- Leads sound from a hole in a camera's face to its microphone, and keeps out noise from inside the case (speaker, motor).
- Datum: front of the circuit board.
- Microphone: round capsule on the board, 6.0 mm across, 2.7 high, with its opening in the middle of the top.
- Face: flat inner side 5.2 mm above the board, with a 1.6 mm hole on the capsule's axis. It is snapped on last and may come off for service.
- No load but its own squeeze. The face's snaps are light, so it must push little.
- Up to about 80 °C beside the night lights, down to -10.
- 50,000 a year, fitted by hand without glue.

A seal has to bridge 2.5 mm between capsule and face and stay soft for years at 80 °C. Silicone does that; it is pressed in a two-plate rubber mould.

- The skirt's bore is 5.6 mm, 0.4 less than the capsule, so it grips by itself. A widened mouth helps it on.
- Above the capsule it steps in to a neck 4.6 mm across with a 2.4 mm passage, wider than the face's hole, so a small offset does not cover it.
- Free height is 5.45 mm against 5.2 of room. The 0.25 mm squeeze falls on the 2.75 mm above the capsule, about 9 %: enough to seal.
- The narrow neck keeps the pressed area to π(2.3² - 1.2²) = 12 mm², so the push on the face stays low.
- The mould parts at the skirt's mouth, which keeps that line's flash off the sealing end. The core for the passage shuts off at the sealing end, though, and can leave a film across the 2.4 mm hole. Each boot must have it torn out cleanly, or it muffles the microphone.

The part in CadQuery (millimetres):

```python
"""Microphone boot. Grips the capsule and seals on the face round the sound hole."""

import cadquery as cq

LED_BOARD_Z = 23.6
LED_BOARD_T = 1
MIC_D = 6
MIC_H = 2.7
BOOT_SQUEEZE = 0.25
FACE_INSIDE_Z = 29.8
LED_FRONT = LED_BOARD_Z + LED_BOARD_T


def turned(profile):
    """A profile of radius and height, revolved about z."""
    return cq.Workplane("XZ").polyline(profile).close().revolve(360, (0, 0, 0), (0, 1, 0))


top, bore_r = FACE_INSIDE_Z - LED_FRONT + BOOT_SQUEEZE, MIC_D / 2 - 0.2
boot = turned([
    (bore_r + 0.3, 0),
    (bore_r + 1.2, 0),
    (bore_r + 1.1, MIC_H + 1.1),
    (2.4, MIC_H + 1.2),
    (2.3, top),
    (1.2, top),
    (1.3, MIC_H + 0.1),
    (bore_r, MIC_H),
    (bore_r, 0.3),
])

result = boot
```
